- Seals the joint between a motor's rear shield and its connection box against dust and water jets (IP65).
- Datum: the motor's axis. The flat faces end 76.8 mm from it on four sides. At each corner a shallow V recess comes in to 74.4 mm.
- A metal ring on the box, 130 mm outside, stops the two faces 1.0 mm apart.
- M5 screws pass at radius 64 mm on the four diagonals.
- A grommet with a 23 mm lip sits at (-58.5, 0).
- Open pockets for screw heads, 8.8 mm in radius, are centred at (69, -35) and each quarter turn from there. They run out through the edge.
- The box's face has a blind cored hole, 11 mm across, at (-22, 70). The shield is flat there.
- The box is taken off only for repair. 6,000 a year.

Two painted castings pulled together by four screws need a soft seal that doesn't depend on screw torque. Closed-cell nitrile foam, 1.5 mm thick, is squeezed by a third when the metal ring meets the shield. It is cut flat on a steel-rule die, which is cheap for an outline like this.

The inner edge is a circle of 65.3 mm radius, 0.3 mm clear of the stop ring, so no foam gets trapped under the metal. The outer edge follows the body just inside the smaller casting face.

The foam is cut away round the screws, round the grommet with 1 mm to spare, and at the four head pockets, where it would have nothing to press on. The foam itself is narrowest beside those pockets: 77.4 - 8.8 - 65.3 = 3.3 mm. Over the box's cored hole it runs on unbroken, but is squeezed only on either side of the hole: 73.4 - 5.5 - 65.3 = 2.6 mm toward the axis, and 76.7 - 75.5 = 1.2 mm toward the edge. Those are the places to watch in a jet test.

The part in CadQuery (millimetres):

```python
"""Housing gasket."""

from math import cos, radians, sin, tan
import cadquery as cq

HALF = 77.5
FLAT_HALF = 40
RECESS_SLOPE = 28
CORNER_R = 8
ROOT_R = 4
BISECTOR = (90 - RECESS_SLOPE) / 2  # between a flat's normal and the middle of its rounded edge
QUARTERS = (0, 90, 180, 270)
GASKET = 1.5
BOLT_ANGLES = (45, 135, 225, 315)
TIE = (69, -35)
TIE_POCKET_R = 8.5
GROMMET, GROMMET_HOLE = (-58.5, 0), 20
LUG_R = 64
STOP_RING_R = 65
CLEAR = {3: 3.4, 4: 4.5, 5: 5.5, 8: 9}


def polar(r, angle):
    return r * cos(radians(angle)), r * sin(radians(angle))


def turned(point, angle):
    x, y = point
    return x * cos(radians(angle)) - y * sin(radians(angle)), x * sin(radians(angle)) + y * cos(radians(angle))


LUGS = [polar(LUG_R, a) for a in BOLT_ANGLES]


def body_section(height, inset=0):
    """The body's outline, drawn in by the inset and extruded."""
    half = HALF - inset
    flat_half = FLAT_HALF - inset * tan(radians(BISECTOR))
    slope = tan(radians(RECESS_SLOPE))
    root = flat_half + (half - flat_half) * slope / (1 + slope)
    corners = [turned(p, a) for a in QUARTERS for p in ((half, -flat_half), (half, flat_half), (root, root))]
    return (
        cq.Workplane("XY")
        .polyline(corners)
        .close()
        .extrude(height)
        .edges("|Z")
        .filter(lambda e: abs(abs(e.Center().x) - abs(e.Center().y)) < 1)
        .fillet(ROOT_R + inset)
        .edges("|Z")
        .filter(lambda e: max(abs(e.Center().x), abs(e.Center().y)) > half - 0.1)
        .fillet(CORNER_R - inset)
    )


def notch(radius, height, flare=0):
    """A round that runs outward along x, and widens by the flare on each side."""
    x, y = polar(radius, 90 + flare)
    dx, dy = polar(25, flare)
    return (
        cq.Workplane("XY")
        .moveTo(x, y)
        .threePointArc((-radius, 0), (x, -y))
        .lineTo(x + dx, -y - dy)
        .lineTo(x + dx, y + dy)
        .close()
        .extrude(height)
    )


gasket = (
    body_section(GASKET, 0.8)
    .cut(cq.Workplane("XY").circle(STOP_RING_R + 0.3).extrude(GASKET))
    .cut(cq.Workplane("XY").pushPoints([GROMMET]).circle(GROMMET_HOLE / 2 + 2.5).extrude(GASKET))
    .cut(cq.Workplane("XY").pushPoints(LUGS).circle(CLEAR[5] / 2 + 0.5).extrude(GASKET))
)

# The pockets for the screw heads, which run out square through the body's edge.
pocket = (
    notch(TIE_POCKET_R + 0.3, GASKET, BISECTOR)
    .rotate((0, 0, 0), (0, 0, 1), -BISECTOR)
    .translate((TIE[0], TIE[1], 0))
)
for angle in QUARTERS:
    gasket = gasket.cut(pocket.rotate((0, 0, 0), (0, 0, 1), angle))

result = gasket
```
